- The long middle piece of a robot's upper arm.
- Two parallel joint axes lie 425 mm apart. At each end a fitting takes up the first 98.8 mm from its axis.
- The fittings have plugs 25 mm long. These and their shoulders can be turned to suit any width from 70 to 100 mm.
- Each fitting can take a 4 mm locating pin, 12 mm from its shoulder. The two axes must end up parallel.
- Three thin leads pass through the middle.
- Peak load: 150 N m in bending, or the same in twist. Bending of the arm shows at the tool, so stiffness counts.
- Workshop air, 5 to 40 °C. Twenty a year.

The fittings leave 425 - 2 x 98.8 = 227.4 mm, which is the tube's length. Stiffness for little weight asks for a wide, thin section. I take 86 outside and 80 inside, in 6061, about 0.5 kg.

At 150 N m the bending stress is 150,000 / 15,700 = 10 MPa. The tube's ends tilt by 150,000 x 227 / (69,000 x 674,500) = 0.0007 rad against each other, so strength has ample reserve and stiffness sets the size.

The plugs are glued in, and the glue sees little: in twist, 150,000 / (40 x 6283) = 0.6 MPa over one plug.

Turning gives square ends and a true bore for an even glue line; stock tube alone would not. One 3.98 mm hole, 12 mm from each end, takes a pressed pin. Both holes lie on the same line along the tube, which sets the joint axes parallel. Edges are broken by 0.3 mm.

The part in FreeCAD (millimetres):

```python
"""Upper arm tube."""

import math
import FreeCAD as App
import Part
from FreeCAD import Vector

UPPER_ARM = 425
SHOULDER_OFFSET = 137.8
UPPER_TUBE_D = 86
UPPER_TUBE_BORE = 80
UPPER_FLARE = 24
TUBE_PIN_Z, TUBE_PIN_ANGLE = 12, 270
PIN_L = 8
PIN_TIGHT = 3.98

LARGE_BRANCH = SHOULDER_OFFSET - 63
UPPER_TUBE_L = UPPER_ARM - 2 * (LARGE_BRANCH + UPPER_FLARE)


def polar(r, degrees):
    return r * math.cos(math.radians(degrees)), r * math.sin(math.radians(degrees))


def ring(inner, outer, low, high, edge):
    body = Part.makeCylinder(outer, high - low, Vector(0, 0, low))
    body = body.cut(Part.makeCylinder(inner, high - low, Vector(0, 0, low)))
    return body.makeChamfer(edge, [e for e in body.Edges if isinstance(e.Curve, Part.Circle)])


def tube_pin(d, z):
    inward = Vector(*polar(-1, TUBE_PIN_ANGLE), 0)
    return Part.makeCylinder(PIN_TIGHT / 2, PIN_L, Vector(*polar(d / 2, TUBE_PIN_ANGLE), z), inward)


def tube_pins(d, length):
    return [tube_pin(d, z) for z in (TUBE_PIN_Z, length - TUBE_PIN_Z)]


d = UPPER_TUBE_D
bore = UPPER_TUBE_BORE
length = UPPER_TUBE_L

tube = ring(bore / 2, d / 2, 0, length, 0.3)
for pin in tube_pins(d, length):
    tube = tube.cut(pin)

result = tube
Part.show(result)
```
